A delivery robot's hub motor has a fixed axle, held in an open slot under a block. This part closes the slot from below and also limits how far the wheel can rise. Distances are from the axle's centre; the wheel's own axis runs across the robot.

- Axle: 16 mm round with two level flats 12 apart. The lower flat stands 1 mm below the block's face.
- Block: 28 wide along the axle and 45 long, with two M6 bolts 15 ahead of and 15 behind the axle.
- Bolt tension: 5 kN each.
- The tyre's side is 16.5 outboard of the bolts' line.
- A rubber stop, 16 across and tapering to 13.4 at its face, hangs from the chassis with its centre 42 behind the axle and its face 9 above it, while the block is level. It takes 250 N, with the block tilted 7 degrees.
- The block tilts on a pivot 76 ahead of the axle and 45 above it.
- Wet floors, grit.
- The motor must come out downward with a hex key.
- Yearly need: 4,000.

One flat bar can do both jobs if it runs on past the block. I cut it from 8 mm S355 by laser, drill the two 6.6 holes and zinc plate it; nothing needs bending or milling.

Because the axle's flat stands 1 proud, the bar bears on the axle and not on the block, so the bolts really squeeze it. The flat is 10.6 wide, which gives 5,000 x (15 - 2.65) = 61,750 N mm at the middle. A section of 28 x 8 has 299 mm³, so the stress is 207 MPa of 355. At 6 mm it would be 368 MPa and yield.

The width of 28 matches the block and leaves 2.5 to the tyre. The tail ends 48 behind the axle, past the stop's centre. Tilting swings the bar about 5 to the rear, so its end passes the rubber, whose rear edge meets it some 28 behind the rear bolt: 250 x 28 / 228 mm³ = 31 MPa across the hole.

The model, in FreeCAD:

```python
"""Axle clamp. The origin is on the bar's underside, 14 below the axle's centre; z points up."""

import FreeCAD as App
import Part
from FreeCAD import Vector

SIDES = (1, -1)  # the robot faces -y, so its left is +x
ARM_W = 28
BLOCK_L = 45
BLOCK_PITCH = 30
CLAMP_T = 8
CLAMP_TAIL = 48

BLOCK_BOLTS = [(0, s * BLOCK_PITCH / 2) for s in SIDES]

clamp = Part.makeBox(ARM_W, BLOCK_L / 2 + CLAMP_TAIL, CLAMP_T, Vector(-ARM_W / 2, -BLOCK_L / 2, 0))
for x, y in BLOCK_BOLTS:
    clamp = clamp.cut(Part.makeCylinder(6.6 / 2, CLAMP_T, Vector(x, y, 0)))

result = clamp
Part.show(result)
```
